- Carries a cabinet's crown moulding back along the left side to the wall, and joins the top to the side panel.
- Datum: rear upper corner of the body's left outer face; x forwards, y into the body, z up.
- Body corner at x = 123. There a front length meets it at 90 degrees, with this section (y, z): (26, 0), (-3, 0), (-3, 7), (-7, 7), a hollow of 16 mm radius to (-20, 21), (-20, 24), (26, 24).
- The top board lies on it at z = 24.
- Two connector bolts draw the side panel up against the underside, at x = 22.5 and 74.5, y = 12. Their wood thread is 6.2 mm by 11 mm long, for a 5 mm hole.
- Between them, at x = 48.5, is a 6 mm dowel that stands up 9 mm.
- Load: 140 N down. Lifting the empty cabinet by its top pulls about 30 N through this piece.
- Steamy room; 20,000 a year.

The section is settled by the front length, so the work here is in the ends and the joint. The front end is mitred at 45 degrees through the body's corner, and the rear end is cut square at the body's rear edge. The length is 143 mm along the outer edge and 97 mm along the inner one.

This piece lies between side panel and top board, so the connector bolts must bite here. At 24 mm it is thick enough: the 5 mm holes go 12 mm deep, 1 mm more than the thread, and leave 12 mm of material above. The dowel hole is 6 mm by 10 mm, also with 1 mm to spare, so the dowel can't hold the joint open.

Moisture-resistant MDF suits the moulded, painted face and the steamy room, where the ordinary grade would swell. It is moulded, mitred and bored, then glued under the top board, with its glue faces kept free of paint.

The part in CadQuery (millimetres):

```python
"""Crown left."""

import math

import cadquery as cq

WIDTH = 476
THIN = 3
OVERHANG = 23
BODY_W, BODY_D = WIDTH - 2 * OVERHANG, 123
CROWN_H, CROWN_IN = 24, 26  # the crown lies on the body, so far in from its face
CROWN_STEP, CROWN_STEP_H, CROWN_OUT, CROWN_FILLET = 3, 7, 20, 3
COVE_FOOT, COVE_R = 7, 16
POST = 26
PANEL = 18
PANEL_D, INSIDE = BODY_D - POST, BODY_W / 2 - THIN - PANEL
PANEL_X = INSIDE + PANEL / 2  # from the cabinet's middle to the middle of the side panel's thickness
DOWEL = 6
DOWEL_SHORT = 9  # what enters the face of base or crown
STUD_BORE = 5
STUD_L = 11
DOWEL_Y, CAM_SPREAD = -PANEL_D / 2, 26
CAM_Y = (DOWEL_Y - CAM_SPREAD, DOWEL_Y + CAM_SPREAD)


def bore(d, depth, mouths):
    """Flat-bottomed holes, upwards from the underside."""
    return cq.Workplane("XY").pushPoints(mouths).circle(d / 2).extrude(depth)


# The cove is hollow: its middle lies inwards of the chord from foot to head
foot, head = (-COVE_FOOT, CROWN_STEP_H), (-CROWN_OUT, CROWN_H - CROWN_FILLET)
dy, dz = head[0] - foot[0], head[1] - foot[1]
chord = math.hypot(dy, dz)
sagitta = COVE_R - math.sqrt(COVE_R**2 - (chord / 2) ** 2)
cove = (
    (foot[0] + head[0]) / 2 + sagitta * dz / chord,
    (foot[1] + head[1]) / 2 - sagitta * dy / chord,
)

# A length of crown along x, the body's face at y = 0
length = (
    cq.Workplane("YZ")
    .moveTo(*head)
    .lineTo(-CROWN_OUT, CROWN_H)
    .lineTo(CROWN_IN, CROWN_H)
    .lineTo(CROWN_IN, 0)
    .lineTo(-CROWN_STEP, 0)
    .lineTo(-CROWN_STEP, CROWN_STEP_H)
    .lineTo(*foot)
    .threePointArc(cove, head)
    .close()
    .extrude(BODY_D + CROWN_OUT)
)

# The end that isn't at x = 0 is mitred
mitre = (
    cq.Workplane("XY")
    .polyline([
        (BODY_D + CROWN_OUT, -CROWN_OUT),
        (BODY_D + CROWN_OUT, CROWN_IN),
        (BODY_D - CROWN_IN, CROWN_IN),
    ])
    .close()
    .extrude(CROWN_H)
)

line = BODY_W / 2 - PANEL_X
result = (
    length.cut(mitre)
    .cut(bore(STUD_BORE, STUD_L + 1, [(-y, line) for y in CAM_Y]))
    .cut(bore(DOWEL, DOWEL_SHORT + 1, [(-DOWEL_Y, line)]))
)
```
